- Purpose: tie the two side rims of an open-topped steel box together above its removable front panel, and hold the top edge of that panel and the front edge of the lid.
- Datum, in mm: x from the middle, y back from the panel's front face, z up from the box's underside.
- Rims: 1.5 thick, inner edges at x ±197, tops at z 250.
- Panel: 2 thick, with M4 screws at x ±69, z 238.
- Lid: lies on z 250, with M4 screws at x ±69, y 11.5.
- Load: each front handle lifts 340 N some 38 outside its wall and turns the wall's top inward, 340 x 38 / 250 = 52 N on the bar.
- Room: the panel comes in with its electronics below the bar, up to z 228.5. A fuse is lifted out behind y 37.
- Quantity: 3,000 a year.

Two screws point backward and two point down, so an angle with one fold serves both. I cut it from 1.5 mm DC01 by laser, fold it, weld its ends to the rims and powder coat it with the case. It is 394 mm long, exactly the gap between the rims.

The front leg is 20 mm high and ends at z 230. That leaves 1.5 mm over the electronics as the panel comes in; a leg 22 mm high would foul them. The panel's clinch nuts, 7.9 mm across and 12 mm below the top, still sit fully on it.

The top leg reaches back to y 23, 14 mm short of the fuse's way out. Three notches narrow it to end at y 16; between them it keeps its full width round the lid's screws. The 52 N from lifting is slight for this section, so the screws' seats decide its size, not strength.

CAD program (build123d, mm):

```python
"""Front bar. Ties the rims together over the panel. Its top lies on z = 0."""

from build123d import *

SIDES = (-1, 1)
THIN = 1.5
MEDIUM = 2
SOFT_BEND = 1
CLINCH = {3: (4.2, 6.3, 1.5), 4: (5.4, 7.9, 2), 5: (6.4, 8.7, 2)}  # hole, body, height
WIDTH = 440
HEIGHT = 250
RIM = 23
RIM_X = WIDTH / 2 - RIM
FRONT_LIP = 20
FRONT_NOTCHES, FRONT_NOTCH_Y = ((-124, 78), (0, 105), (124, 78)), 16  # middle and width
LID_SCREWS_FRONT = [(s * 69, 11.5) for s in SIDES]
PANEL_T = MEDIUM
PANEL_SCREWS_LOW = [(s * 69, 12) for s in SIDES]
PANEL_SCREWS_TOP = [(x, HEIGHT - z) for x, z in PANEL_SCREWS_LOW]


def bent(plane, corners, t, skin=0, bend=SOFT_BEND):
    """Section of sheet t thick along a middle line, bent square at each corner; skin thickens both faces."""
    points = [Vector(corner) for corner in corners]
    ways = [(b - a).normalized() for a, b in zip(points, points[1:])]
    lefts = [Vector(), *[Vector(-way.Y, way.X) * (t / 2 + skin) for way in ways], Vector()]
    faces = {side: [p + (a + b) * side for p, a, b in zip(points, lefts, lefts[1:])] for side in SIDES}
    with BuildSketch(plane) as section:
        Polygon(*faces[-1], *reversed(faces[1]), align=None)
        for side, face in faces.items():
            for corner, before, after in zip(face[1:], ways, ways[1:]):
                inner = before.cross(after).Z * side > 0
                fillet(section.vertices().sort_by_distance(corner)[0], bend * t - skin if inner else (bend + 1) * t + skin)
    return section.sketch


def patch(u0, u1, v0, v1, r=0):
    """A rectangle between two pairs of bounds."""
    with BuildSketch() as outline:
        with Locations(((u0 + u1) / 2, (v0 + v1) / 2)):
            Rectangle(abs(u1 - u0), abs(v1 - v0))
        if r:
            fillet(outline.vertices(), r)
    return outline.sketch


m = THIN / 2
with BuildPart() as bar:
    extrude(bent(Plane.YZ, [(PANEL_T + m, -FRONT_LIP), (PANEL_T + m, -m), (RIM, -m)], THIN), RIM_X, both=True)
    with BuildSketch():
        for x, width in FRONT_NOTCHES:
            add(patch(x - width / 2, x + width / 2, FRONT_NOTCH_Y, 2 * RIM, THIN))
        with Locations(*LID_SCREWS_FRONT):
            Circle(CLINCH[4][0] / 2)
    extrude(amount=-THIN, mode=Mode.SUBTRACT)
    with BuildSketch(Plane.XZ.offset(-PANEL_T)):
        with Locations(*[(x, z - HEIGHT) for x, z in PANEL_SCREWS_TOP]):
            Circle(CLINCH[4][0] / 2)
    extrude(amount=-THIN, mode=Mode.SUBTRACT)

result = bar.part
```
